An excavator's boom ends in two cheeks that hold the pin of the stick. Design one cheek; both are alike. The datum is the pin's axis, with distances back toward the boom.

- The boom's box ends 440 back. There it reaches from 105 below the axis to 130 above. Its side is 12 thick, lined inside with another 12, and its outer face is 170 from the boom's middle plane.
- A turned boss of 130 diameter, bored for an 80 pin, is welded into the cheek.
- The pin is kept from turning by a 12 thick flag with an M12 bolt, 100 back on the axis.
- Moving parts of the stick reach 139 from the middle plane.
- Pull from stick cylinder and digging: 260 kN per cheek. A separate plate inside helps against side load.
- Sea water; four a year.

Each cheek passes 260 kN from a pin into the end of a box, mostly as pull. I laser-cut it from 25 mm S355, then drill and tap it. Behind it stand 24 mm of side and lining, so nearly its whole thickness can be welded on.

Its outer face is flush with the boom, and its inner face lies at 145, 6 clear of the stick's moving parts. The root is as high as the box, 235, and sees 260,000 / (235 × 25) = 44 MPa. From there the outline tapers to a radius of 90 round the pin. Across the eye, with the boss welded in, the stress is 260,000 / ((180 − 80) × 25) = 104 MPa.

The boss's hole is 130.4, which lets it slide in for welding. The M12 thread for the flag lies 29 beyond that hole's edge.

CAD program (CadQuery, mm):

```python
"""Boom fork."""

import math
import cadquery as cq


def sin(angle):
    return math.sin(math.radians(angle))


def cos(angle):
    return math.cos(math.radians(angle))


def polar(radius, angle, centre=(0, 0)):
    return (centre[0] + radius * cos(angle), centre[1] + radius * sin(angle))


def bearing_of(a, b):
    """The direction from a to b, in degrees."""
    return math.degrees(math.atan2(b[1] - a[1], b[0] - a[0]))


SLIP = 0.4
FLAG_REACH = 100
BIG_BOSS_D = 130
TIP = (-4770, 1280)
BOOM_LOW = 1175
FORK_X = -4330
FORK_TOP = 1410
FORK_T = 25
EYE_R = 90

low = (FORK_X - TIP[0], BOOM_LOW - TIP[1])
top = (FORK_X - TIP[0], FORK_TOP - TIP[1])

# where the straights from the two corners touch the round end
top_touch = polar(EYE_R, bearing_of((0, 0), top) + math.degrees(math.acos(EYE_R / math.hypot(*top))))
low_touch = polar(EYE_R, bearing_of((0, 0), low) - math.degrees(math.acos(EYE_R / math.hypot(*low))))

fork = (
    cq.Workplane("XY")
    .moveTo(*low)
    .lineTo(*top)
    .lineTo(*top_touch)
    .threePointArc((-EYE_R, 0), low_touch)
    .close()
    .moveTo(0, 0)
    .circle((BIG_BOSS_D + SLIP) / 2)
    .moveTo(FLAG_REACH, 0)
    .circle(12 / 2)
    .extrude(FORK_T)
)

result = fork
```
